Design the support that backs up a 1.8 in display in the front module of a rack power switch. It passes the display's clamping force to the circuit board behind.

Positions are from the display's centre, x to the right as seen from the front.

- The board's face lies 12.2 mm behind the display's back, parallel to it.
- A foam pad, 34 mm wide and 28 mm high, covers the middle of the display's back. It is squeezed to 1.4 mm and pushes back with about 10 N. It needs a flat seat.
- Ribs on the front moulding leave an opening 46.9 mm wide and 35.0 mm high for the support.
- The display's flat lead, about 5 mm wide, leaves its back at x = −20.8, at mid height. It then folds in an S in front of the board, between x = −27 and −7, and plugs in at x = −19.8.
- The board is screwed on last and closes the stack.
- Flame-retardant, for 0 to 40 °C indoors plus 10 K inside the case.
- 4,000 a year.

The support has to fill 12.2 − 1.4 = 10.8 mm between foam and board, yet leave room for a folded lead. A solid block would not, so it is a plate on two rails, injection moulded in flame-retardant PC-ABS.

The plate is 46.6 × 34.6 × 1.5 mm. In the ribs' opening it has 0.3 mm of play across and 0.4 mm in height, so it drops in and needs no fixing of its own. The board traps it.

The rails run along the top and bottom edges and stand 9.3 mm high. Both ends stay open; at the left one the lead's fold reaches past the plate's edge. A notch there, 5 mm deep and 10 mm high, lets the lead through.

The foam's 10 N bends the plate between the rails: 5 N × (16.6 − 7) mm = 48 N·mm. Through the notch the section modulus is 41.6 × 1.5² ÷ 6 = 15.6 mm³, which gives about 3 MPa, little for this plastic.

Rails and plate are both 1.5 mm thick where they meet, and the rails taper by 0.5° a side to leave the mould.

CAD program (build123d, mm):

```python
"""Display carrier. A plate behind the display, on two rails that stand on the board.

x and y are from the display's centre, y up. z = 0 is the face of the front moulding and z points forward, so the display's back is at z = -5.5.
"""

from build123d import *

WALL = 2
PIN_DRAFT = 0.5
RIB = 1.3
PCB_Z = -17.7  # face of the board behind the display
MOAT_Z = -1.5
LCD = (46.6, 34.6, 2.5)
WINDOW_T = 1
LCD_BACK = -WALL - WINDOW_T - LCD[2]
PAD_ROOM = 1.4
CARRIER_Z = LCD_BACK - PAD_ROOM
CARRIER_T, LEAD_NOTCH = 1.5, (5, 10)
DOWN = (Align.CENTER, Align.CENTER, Align.MAX)


def ribs(lines, end, start=MOAT_Z):
    """Drafted walls along (x0, v0, x1, v1), from the level start to the level end; a line that has breadth gives a block."""
    with BuildPart() as walls:
        for x0, v0, x1, v1 in lines:
            with BuildSketch(Plane(((x0 + x1) / 2, (v0 + v1) / 2, start), x_dir=(1, 0, 0), z_dir=(0, 0, end - start))):
                Rectangle(abs(x1 - x0) or RIB, abs(v1 - v0) or RIB)
            extrude(amount=abs(end - start), taper=PIN_DRAFT)
    return walls.part


u, v = LCD[0] / 2, LCD[1] / 2
with BuildPart() as carrier:
    with Locations((0, 0, CARRIER_Z)):
        Box(*LCD[:2], CARRIER_T, align=DOWN)
        with Locations((-u, 0)):
            Box(2 * LEAD_NOTCH[0], LEAD_NOTCH[1], CARRIER_T, align=DOWN, mode=Mode.SUBTRACT)
    add(ribs([(-u, s * v, u, s * (v - CARRIER_T)) for s in (-1, 1)], PCB_Z, CARRIER_Z - CARRIER_T))

result = carrier.part
```
